Two fans under a drone's fuel cell stack draw air down through its cells. This part joins fans and stack, and keeps the warm exhaust from the intake above. Datum: the stack's middle, at its underside; y runs aft.

- Cells: 92 wide, 164.3 long, with soft foam 2 thick beneath. Suction must not draw it into the fans.
- End plates: 10 thick, middles at y = ±87.1, M3 threads below at x = ±42.5. The rear plate may lie 2 either way.
- End gaskets reach 2 below the datum.
- Fans: 80 square, bore 76.4, holes 71.5 apart.
- Surrounding cage: inside 112 x 250, middle at y = -7. Nuts stand 1.5 proud of its sides at y = -109 and 11, 9 below the datum.
- Hoses of 6 pass down at (7, -110.3) and (-9, 97.3); fan leads pass at the -x side.
- A 3 mm temperature probe sits in the air.
- 100 a year.

Plenum, fan mount and baffle would be three sheet parts with seams to seal. Sintered in PA12 they are one, and 100 a year don't pay for a mould.

The baffle is 1.2 thick and stays 0.3 off the cage at the front and sides, with notches for nuts and fan leads and holes for the hoses. At the rear 0.3 would be too little: that edge lies 204 from the round holes that place the part, and sintering errs by some 0.3 %, or 0.6. So it stays 1 off the cage there. On it stands a box with walls of 1.5, or 3.5 at the rear, which end 2 below the cells: at the sides against the foam, at the front and rear only level with the gaskets' edges, under the end plates. Alone, they would leave a slit of 2 x 89 when the rear plate lies 2 forward, and the fans would draw air through it past the cells. So a strip of closed-cell foam, 5 wide, 3 thick and 92 long, is stuck under each end plate, against its gasket, and the wall squeezes it to 2. The last 7 at each end are trimmed to the room between gasket and foot, since a strip that ended at the feet would leave 5.5 of the slit open beside each. The fans bolt under a floor of 2, each by two opposite corners.

The foam would span 89 between the walls. Two ribs, 5 high, part that into three spans of about 29. They run along the stack, so they shade all cells alike.

Four feet reach up to the end plates and are cut back beside the gaskets. The front holes are round. The rear ones are slots with 2 of travel each way, since the stack's length varies. A side hole of 3.2 holds the probe.

CAD program (build123d, mm):

```python
"""Fan shroud. A plenum under the cells, on a baffle that closes the cage and so keeps the exhaust from the intake.
The brief's datum lies at (0, 18, 188) here."""

import math
from build123d import *

SIDES = (-1, 1)
CLEAR = {2.5: 2.9, 3: 3.4, 4: 4.5}  # clearance holes
WALL = 1.5
CAGE_X = 57
CAGE_FRONT = -112
CAGE_REAR = 134
CAGE_T = 1
CAGE_Y = (CAGE_FRONT + CAGE_REAR) / 2
END_T = 1.5
END_OUT = 126.5
HOOD_SCREW_YS = (-91, 29)
CELLS = 45
CELL_W = 92
CELL_H = 76
PLATE_T = 0.075
CELL_PITCH = 3.6
FILTER_T = 2  # foam round all live edges, which the end gaskets overhang as far; it costs the fans 45 Pa
COLLECTOR_T = 0.3
GASKET_T = 0.8
END_PLATE = (2 * (CAGE_X - CAGE_T), CELL_H, 10)
END_FOOT_PITCH = 85
STACK_Y, STACK_Z, STACK_FLOAT = 18, 226, 2  # the rear end plate is screwed in slots, wherever the tie rods' load leaves it
STACK_L = CELLS * CELL_PITCH + PLATE_T + 2 * (COLLECTOR_T + GASKET_T)  # between the end plates
STACK_SCREW_YS = [STACK_Y + end * (STACK_L + END_PLATE[2]) / 2 for end in SIDES]
HOSE_D, HOSE_X, PURGE_X = 6, 7, -9
INLET_Z = 5.2
DIAPHRAGM_L = 13
SUPPLY_Y, PURGE_Y = STACK_Y - STACK_L / 2 - END_PLATE[2] - DIAPHRAGM_L, STACK_Y + STACK_L / 2 + END_PLATE[2]  # where the two valves are seated
HOSE_Y = SUPPLY_Y - INLET_Z
VENT_WAYS = [(HOSE_X, HOSE_Y), (PURGE_X, PURGE_Y + INLET_Z)]  # the relief and purge hoses pass down through the baffle here
SHROUD_Z, SHROUD_T, BAFFLE_T, BAFFLE_GAP, FAN_PITCH, PROBE_Z = 179, 2, 1.2, 0.3, 80.5, 183.2
BAFFLE_REAR_GAP = 1  # the rear edge lies 204 from the round holes, where sintering errs by 0.6
SHROUD_RIB_X = 15  # two ribs carry the lower foam against the fans' suction; they run along the stack, so all cells breathe alike
FAN_P = 71.5
FAN_BORE = 76.4


def rod(at, way, d, length, mode=Mode.ADD):
    with Locations(Plane(at, z_dir=way).location):
        Cylinder(d / 2, length, align=(Align.CENTER, Align.CENTER, Align.MIN), mode=mode)


def hole(at, way, d, depth):
    rod(at, way, d, depth, Mode.SUBTRACT)


def block(xs, ys, zs, mode=Mode.ADD):
    with Locations([tuple(sum(span) / 2 for span in (xs, ys, zs))]):
        Box(*(abs(high - low) for low, high in (xs, ys, zs)), mode=mode)


X, Y, Z = Vector(1, 0, 0), Vector(0, 1, 0), Vector(0, 0, 1)


def stack_holes(points, d=CLEAR[3]):
    """Round at the stack's front and slotted at its rear; the sketch's x runs along the stack."""
    with BuildSketch() as holes:
        with Locations(*[p for p in points if p[0] < STACK_Y]):
            Circle(d / 2)
        with Locations(*[p for p in points if p[0] > STACK_Y]):
            SlotCenterToCenter(2 * STACK_FLOAT, d)
    return holes.sketch


FAN_YS = [STACK_Y + end * FAN_PITCH / 2 for end in SIDES]
FAN_SCREWS = [(side * FAN_P / 2, y + side * FAN_P / 2) for y in FAN_YS for side in SIDES]
SHROUD_SCREWS = [(side * END_FOOT_PITCH / 2, y) for side in SIDES for y in STACK_SCREW_YS]

half, side_x, top = STACK_L / 2, CELL_W / 2, STACK_Z - CELL_H / 2
wall_x = CAGE_X - CAGE_T - BAFFLE_GAP
front, rear = CAGE_Y - END_OUT + END_T + BAFFLE_GAP, CAGE_Y + END_OUT - END_T - BAFFLE_REAR_GAP  # the baffle's edges
with BuildPart() as shroud:
    with BuildSketch(Plane.XY.offset(SHROUD_Z)):
        with Locations((0, (front + rear) / 2)):
            RectangleRounded(2 * wall_x, rear - front, 2)
        with Locations(*[(side * wall_x, y) for side in SIDES for y in HOOD_SCREW_YS]):
            Rectangle(5, 8, mode=Mode.SUBTRACT)  # clear of the nuts on the cage's sides
        with Locations(*[(-wall_x, y) for y in FAN_YS]):
            SlotOverall(16, 3, mode=Mode.SUBTRACT)  # for the fans' leads
        with Locations(*VENT_WAYS):
            Circle(HOSE_D / 2 + 0.3, mode=Mode.SUBTRACT)
    extrude(amount=BAFFLE_T)
    block((-side_x, side_x), (STACK_Y - half - WALL, STACK_Y + half + STACK_FLOAT + WALL), (SHROUD_Z, top - FILTER_T))  # foam strips under the end plates seal its front and rear walls
    for x, y in SHROUD_SCREWS:
        out = math.copysign(1, y - STACK_Y)
        block((x - 3.5, x + 3.5), (y - END_PLATE[2] / 2, y + END_PLATE[2] / 2), (SHROUD_Z, top - FILTER_T))
        block((x - 3.5, x + 3.5), (y - out * (END_PLATE[2] / 2 - STACK_FLOAT - BAFFLE_GAP), y + out * END_PLATE[2] / 2), (SHROUD_Z, top))  # clear of the gasket's overhang
    block((WALL - side_x, side_x - WALL), (STACK_Y - half, STACK_Y + half), (SHROUD_Z + SHROUD_T, STACK_Z), Mode.SUBTRACT)
    for y in FAN_YS:
        hole((0, y, SHROUD_Z), Z, FAN_BORE, SHROUD_T)
    for x in (side * SHROUD_RIB_X for side in SIDES):
        block((x - WALL / 2, x + WALL / 2), (STACK_Y - half, STACK_Y + half), (SHROUD_Z + SHROUD_T, top - FILTER_T))
    for x, y in FAN_SCREWS:
        hole((x, y, SHROUD_Z), Z, CLEAR[4], SHROUD_T)
    extrude(Plane((0, 0, top), x_dir=Y, z_dir=-Z) * stack_holes([(y, x) for x, y in SHROUD_SCREWS]), amount=top - SHROUD_Z, mode=Mode.SUBTRACT)
    hole((-side_x, STACK_Y, PROBE_Z), X, 3.2, WALL)

result = shroud.part
```
